Between the two cheeks of a paint robot's turret we need a floor. Below it is a room flushed with air at 3 mbar; above it the arm swings in the open booth, and paint and solvent drip down.

Datum: x from the waist axis, y from the mid-plane, z from the ground. The cheeks' inner faces are at y = ±160. Level shelves lie at z = 537, from x = -312 and from x = 289 inward, with M5 threads at x = -280 and 257, y = 0 and ±130. Ledges 22 wide run along the cheeks at z = 465, with M5 threads at x = -160, -70 and 20, y = ±147. Rubber stops screw through into the casting: M8 at (-280, -88) and (257, -88), M10 at (-130, 104). A conduit grommet needs a 40 mm hole at (0, 57).

The arm's hub sweeps radius 120 about x = 0, z = 630. Drain holes of 16 mm pierce the cheeks at x = -178, z = 476. Below, a motor cap 88 mm across at x = 140 tops out at z = 425 and must lift 60 mm for removal. 300 a year.

The hub comes down to z = 510, lower than the shelves, so a flat sheet would be struck. I fold one strip of 3 mm S235 four times into a trough: level on both shelves, with its floor on the ledges. Its top face at z = 468 lies level with the bottom of the drain holes, so liquid runs out, and 42 mm remains under the hub.

The rear wall is steep. The front one is a long ramp from x = 40 to 190, because the motor must lift beneath it: the cap rises to 485 where the sheet's underside is at about 492.

The strip is 316 mm wide, leaving 2 mm at each cheek for a bead of sealant. The twelve M5 screws get 6.6 mm holes, which take up folding error. The stops' holes are 11 and 13.5 mm, so the casting takes their blows. Laser cutting and folding need no special tool, and paint protects the steel.

CAD program (OpenSCAD, mm):

```openscad
// Trough plate.

$fn = 96;

CLEAR_6 = 6.6;
CLEAR_10 = 11;
CLEAR_12 = 13.5;
SHELF_Z = 537;
TURRET_REAR = -312;
TURRET_FRONT = 289;
CHEEK_IN = 160;
TROUGH = [[TURRET_REAR, SHELF_Z], [-214, SHELF_Z], [-194, 465], [40, 465], [190, SHELF_Z], [TURRET_FRONT, SHELF_Z]];  // underside; the first motor lifts out under its ramp
TROUGH_FLOOR = TROUGH[2][1];
CRANK_STOP = [-130, 104];
SHEET = 3;
BEND_R = 4;
GROMMET_HOLE = 40;
SHOULDER_CONDUIT_Y = 57;
BUFFER_Y = -88;

SHELF_LINES = [TURRET_REAR + 32, TURRET_FRONT - 32];
SHELF_HOLES = [for (x = SHELF_LINES, y = [-130, 0, 130]) [x, y, SHELF_Z]];
SHELF_BUFFERS = [for (x = SHELF_LINES) [x, BUFFER_Y, SHELF_Z]];
LEDGE_HOLES = [for (x = [-160, -70, 20], way = [-1, 1]) [x, way * (CHEEK_IN - 13), TROUGH_FLOOR]];
CRANK_BUFFER = [CRANK_STOP[0], CRANK_STOP[1], TROUGH_FLOOR];

BEND_STEPS = 24;

function heading(a, b) = atan2(b[1] - a[1], b[0] - a[0]);
function across(angle) = [-sin(angle), cos(angle)];

// The arc of one bend, at a height above the lower face; a and b are the headings before and after it.
function bend(point, a, b, height) =
    let (
        radius = b > a ? BEND_R + SHEET : -BEND_R,  // of the lower face, negative where the sheet bends down
        centre = point + radius * (across(a) + across(b)) / (1 + cos(b - a))
    )
    [for (i = [0 : BEND_STEPS]) centre + (height - radius) * across(a + (b - a) * i / BEND_STEPS)];

function sheet_face(line, height) =
    let (last = len(line) - 1)
    [
        line[0] + height * across(heading(line[0], line[1])),
        for (i = [1 : last - 1])
            each bend(line[i], heading(line[i - 1], line[i]), heading(line[i], line[i + 1]), height),
        line[last] + height * across(heading(line[last - 1], line[last]))
    ];

function reversed(points) = [for (i = [len(points) - 1 : -1 : 0]) points[i]];

// Sheet that is bent along y: line is its lower face in x and z, from the left.
module folded(line, half) {
    rotate([90, 0, 0])
        linear_extrude(height = 2 * half, center = true)
            polygon(concat(sheet_face(line, 0), reversed(sheet_face(line, SHEET))));
}

module holes(points, d) {
    for (point = points)
        translate(point + [0, 0, -1])
            cylinder(d = d, h = SHEET + 2);
}

difference() {
    folded(TROUGH, CHEEK_IN - 2);
    holes(concat(SHELF_HOLES, LEDGE_HOLES), CLEAR_6);
    holes(SHELF_BUFFERS, CLEAR_10);
    holes([CRANK_BUFFER], CLEAR_12);
    holes([[0, SHOULDER_CONDUIT_Y, TROUGH_FLOOR]], GROMMET_HOLE);
}
```
